This gear sits on the servo motor that swings a robot arm round its base, and drives a larger gear beside it. Distances run from the motor's mounting face along the shaft.

- Shaft: 24 mm, from a shoulder at 8 mm to its end at 56 mm. Its key is 8 mm wide, stands 3 mm out of the shaft and lies between 16 and 48 mm.
- An M6 screw with a 32 mm washer goes into the shaft's end.
- Mating gear: 90 teeth, module 2, 20° pressure angle, hardened, centre distance 114 mm, teeth from 40 to 56 mm.
- Reduction 3.75:1.
- Peak torque 22 N m in both directions, up to 4,400 rpm, in grease.
- The piece must pass through a 58 mm bore round the shaft.
- 200 a year.

Ratio and centre distance leave one answer: 24 teeth of module 2, 52 mm over the tips, which passes the 58 mm bore with 3 mm to spare all round.

The teeth are 17 mm wide and overlap the mating gear by 0.5 mm at each end, so a small axial error costs no contact. At peak torque they carry 22 / 0.024 = 920 N, about 85 N/mm² at the root. Bending is mild. The flanks must last against a hardened partner, so I take 16MnCr5, hob it and case-harden it, and grind the bore afterwards.

A 40 mm hub reaches back to the shaft's shoulder. It is smaller than the 43 mm root circle, so the hob runs out freely. The keyway is broached right through, and 5.7 mm of steel remains between its corners and the tooth roots. The gear ends at 56.5 mm, 0.5 mm past the shaft, so that the end washer clamps the gear.

CAD program (CadQuery, mm):

```python
"""J1 pinion."""

import math
import cadquery as cq

# the main motor's shaft
SHAFT, SHOULDER, REACH = 24, 8, 56
KEY_WIDTH = 8

J1_MODULE = 2
J1_PINION_TEETH = 24

PRESSURE_ANGLE, BACKLASH = math.radians(20), 0.05  # backlash in modules

HUB, WIDTH, KEYWAY_FLOOR = 40, 17, 15.3  # the keyway's floor from the axis
CHAMFER = 0.3


def half_tooth(module, teeth, radius, backlash=BACKLASH):
    """Half the angle that an involute tooth takes at a radius."""
    involute = lambda angle: math.tan(angle) - angle
    base = module * teeth / 2 * math.cos(PRESSURE_ANGLE)
    return (math.pi / 2 - backlash) / teeth + involute(PRESSURE_ANGLE) - involute(math.acos(min(base / radius, 1)))


def gear_outline(module, teeth):
    """Involute teeth, the first on +x, drawn a little past the blank's tip circle."""
    root, tip = module * (teeth / 2 - 1.25), module * (teeth / 2 + 1.1)
    foot = max(root, module * teeth / 2 * math.cos(PRESSURE_ANGLE))
    polar = lambda radius, angle: (radius * math.cos(angle), radius * math.sin(angle))
    sketch = cq.Workplane("XY")
    for k in range(teeth):
        middle = 2 * math.pi * k / teeth
        rising, falling = (
            [polar(r, middle + way * half_tooth(module, teeth, r)) for r in (root, foot, (foot + tip) / 2, tip)]
            for way in (-1, 1)
        )
        sketch = sketch.lineTo(*rising[0]) if k else sketch.moveTo(*rising[0])
        if foot > root:
            sketch = sketch.lineTo(*rising[1])
        sketch = sketch.threePointArc(rising[2], rising[3]).lineTo(*falling[3]).threePointArc(falling[2], falling[1])
        if foot > root:
            sketch = sketch.lineTo(*falling[0])
    return sketch.close()


# The pinion seats on the shaft's shoulder and ends just past its end.
tip, end = J1_MODULE * (J1_PINION_TEETH + 2), REACH + 0.5

blank = (
    cq.Workplane("XZ")
    .polyline([
        (SHAFT / 2 + CHAMFER, SHOULDER),
        (HUB / 2 - CHAMFER, SHOULDER),
        (HUB / 2, SHOULDER + CHAMFER),
        (HUB / 2, end - WIDTH),
        (tip / 2, end - WIDTH),
        (tip / 2, end),
        (SHAFT / 2 + CHAMFER, end),
        (SHAFT / 2, end - CHAMFER),
        (SHAFT / 2, SHOULDER + CHAMFER),
    ])
    .close()
    .revolve(360, (0, 0, 0), (0, 1, 0))
)

teeth = gear_outline(J1_MODULE, J1_PINION_TEETH).extrude(100)
keyway = cq.Workplane("XY").box(KEYWAY_FLOOR, KEY_WIDTH, 200, centered=(False, True, True))

result = blank.intersect(teeth).cut(keyway)
```
